This part stands still inside the swivel of a sprue picker and holds the cup of the strain-wave gear against turning. Heights count from its seat in the pedestal.

- Pedestal: a 66 mm bore, 11 deep, with six M5 threads on a 48 mm circle and one 6 mm dowel hole on the same circle, midway between two of the threads.
- A bearing ring turns 12 mm above the seat, over the recess.
- The swivel head turns round the column with a 31 mm bore from 24 to 88 mm.
- A ball bearing of 30 mm bore sits at 146.5 to 153.5 mm, a 30 mm shaft seal at 154 to 161.
- The gear cup's underside is at 165.7 mm. It has a 16 mm bore and eight M3 holes on a 24 mm circle. A 0.15 mm friction shim lies under it.

Torque is 82 N m at peak, and twist shows as error at the arm. It runs in grease. We need 300 a year.

Bearing, seal and bore settle the shaft at 30 mm, so stiffness can only come from the material. C45 steel twists about 2 mrad at 82 N m; aluminium would twist three times as much. Shear stress is 16 x 82,000 / (π x 30³) = 15 MPa.

The column is turned between chuck and centre, so that both pilots and the running surface share one axis, then drilled in a jig. The foot is a 66 mm flange, 6 thick. An M5 cap head on it ends at 11 mm, 1 mm below the turning ring.

The shoulder at 165.55 mm leaves room for the shim. Above it a 3 mm pilot, 0.01 under the cup's bore, centres the gear. Eight M3 threads, 8 deep, take the cup's screws. The last 2.5 mm below the shoulder taper to 28.4, so that seal and bearing slide on without damage.

The model, in build123d:

```python
"""Torque column."""

import math
from build123d import *

PITCH = {3: 0.5, 4: 0.7, 5: 0.8, 6: 1.0}
CLEARANCE = {3: 3.4, 4: 4.5, 5: 5.5, 6: 6.6}
CLOSE_SLIP = 0.01
SLIP = 0.03
LEAD_IN = 0.5
DOWEL = 6


def circle_of(radius, count, start=0, centre=(0, 0)):
    angles = [math.radians(start + 360 * k / count) for k in range(count)]
    return [(centre[0] + radius * math.cos(a), centre[1] + radius * math.sin(a)) for a in angles]


SPLINE_Z = 748
FLEX_DEPTH = 21.3
FLEX_BORE = 16
FLEX_SCREWS = circle_of(12, 8)
COLUMN_Z, COLUMN_FLANGE, COLUMN_FLANGE_T, COLUMN_D, COLUMN_PILOT = 561, 66, 6, 30, 3
SHIM_T = 0.15  # with a friction shim the flexspline's eight M3 hold 165 N m, twice the peak; bare they would slip at 50
COLUMN_L = SPLINE_Z - FLEX_DEPTH - SHIM_T - COLUMN_Z
COLUMN_SCREWS, COLUMN_DOWEL = circle_of(24, 6, 30), circle_of(24, 1, 60)
DOWN = (Align.CENTER, Align.CENTER, Align.MAX)
CUT = Mode.SUBTRACT
WAYS = {"+x": (1, 0, 0), "-x": (-1, 0, 0), "+y": (0, 1, 0), "-y": (0, -1, 0), "+z": (0, 0, 1), "-z": (0, 0, -1)}


def spots(way, level, points):
    """Places on the face that looks that way at that level; points give the other two coordinates."""
    k = "xyz".index(way[1])
    return [Plane((*p[:k], level, *p[k:]), z_dir=WAYS[way]).location for p in points]


def turned(profile):
    """A body of revolution about z from (diameter, z); a third number chamfers that corner."""
    with BuildSketch(Plane.XZ) as sketch:
        Polygon(*[(c[0] / 2, c[1]) for c in profile], align=None)
        for c in profile:
            if len(c) > 2:
                chamfer(sketch.vertices().sort_by_distance((c[0] / 2, c[1], 0))[0], c[2])
    revolve(sketch.sketch, Axis.Z)


def drilled(places, diameter, depth, lead_in=0):
    with Locations(*places):
        Cylinder(diameter / 2, depth, align=DOWN, mode=CUT)
        if lead_in:
            Cone(diameter / 2, diameter / 2 + lead_in, lead_in, align=DOWN, mode=CUT)


def tapped(places, size, depth):
    """A blind thread, with its core hole 2.5 pitches deeper."""
    drilled(places, size, depth)
    drilled(places, size - PITCH[size], depth + 2.5 * PITCH[size])


top = COLUMN_L + COLUMN_PILOT
with BuildPart() as column:
    turned([(0, 0), (COLUMN_FLANGE - SLIP, 0, LEAD_IN), (COLUMN_FLANGE - SLIP, COLUMN_FLANGE_T, LEAD_IN), (COLUMN_D, COLUMN_FLANGE_T), (COLUMN_D, COLUMN_L - 2.5),
            (COLUMN_D - 1.6, COLUMN_L), (FLEX_BORE - CLOSE_SLIP, COLUMN_L), (FLEX_BORE - CLOSE_SLIP, top, LEAD_IN), (0, top)])
    drilled(spots("-z", 0, COLUMN_SCREWS), CLEARANCE[5], COLUMN_FLANGE_T)
    drilled(spots("-z", 0, COLUMN_DOWEL), DOWEL, COLUMN_FLANGE_T)
    tapped(spots("+z", COLUMN_L, FLEX_SCREWS), 3, 8)

result = column.part
```
